Design the lower yoke of a three-phase transformer core. It closes the magnetic circuit under three limbs. Datum: the middle limb's axis, at the lower edge of the core window.

- Limbs stand at x -360, 0 and 360. Each is a stack of sheets 120, 115, 110, 100, 90, 75 and 60 wide, whose outer faces lie 72, 77, 81, 88, 93, 99 and 105 from the middle. Their ends will be cut to suit your joint.
- Peak flux is 34.7 mWb at 50 Hz. No-load loss and noise matter.
- Coil supports pass close above, so nothing may rise over the window's edge.
- Clamps press front and rear. Their M12 bolts cross at x ±432, 19 and 59 below the datum.
- Two bearers, 80 wide at x ±330, carry the core's 620 kg. Their tops lie 126 below the datum.
- 600 a year.

The flux must turn from limb to yoke with little loss, so the yoke keeps the limbs' seven sheet widths and their full section. At 96% fill that is 22,300 mm² and 34.7 / 22.3 = 1.56 T, a fair load for grain-oriented steel.

The outer corners are mitred at 45°, so that the flux leaves the rolling direction only at the joint. The middle limb's point enters a V notch half a sheet deep. In the five wider packets the joints are shifted between five positions 3 mm apart, so no gap runs straight through the stack. The two narrowest have plain mitres.

All sheets are flush at the window and stepped on the far side, which keeps the top flat for the coil supports. The widest reach 120 down and leave 6 for insulation on the bearers. No sheet has a bolt hole, because the clamp bolts pass outside. Strips are sheared, notched, stacked and painted.

CAD program (CadQuery, mm):

```python
"""Yoke, drawn upside down: the window's edge is z = 0 and the sheets rise from it. Half a turn about the y axis brings it into place."""

import cadquery as cq

PITCH = 360
PACKETS = [(120, 72), (115, 77), (110, 81), (100, 88), (90, 93), (75, 99), (60, 105)]
BOOK_T, LAP_STEP, LAP_STEPS = 6, 3, 5  # the core is stacked two sheets to a step; a step is drawn as a whole book


def books():
    """The core's books of sheets, as (front face, rear face, sheet width, shift of the mitres)."""
    middle = PACKETS[0][1]
    faces = sorted({*range(-middle, middle, BOOK_T), *(side * y for _, y in PACKETS for side in (-1, 1))})
    for k, (front, rear) in enumerate(zip(faces, faces[1:])):
        width = next(w for w, y in PACKETS if max(-front, rear) <= y)
        lapped = width >= PACKETS[-3][0]  # the two narrowest packets have plain mitres
        yield front, rear, width, (k % LAP_STEPS - LAP_STEPS // 2) * LAP_STEP if lapped else 0


def stacked(sheet):
    """A step-lap stack of sheets square to y; sheet(w, lap) is the outline of a sheet of width w."""
    stack = cq.Workplane("XY")
    for front, rear, width, lap in books():
        book = cq.Workplane("XZ", origin=(0, front, 0)).polyline(sheet(width, lap)).close().extrude(front - rear)
        stack = stack.union(book)
    return stack


def yoke_sheet(w, lap):
    outline = [(-PITCH + w / 2, 0), (-w / 2, 0), (0, w / 2), (w / 2, 0), (PITCH - w / 2, 0), (PITCH + w / 2, w), (-PITCH - w / 2, w)]
    return [(x + lap, z) for x, z in outline]


result = stacked(yoke_sheet)
```
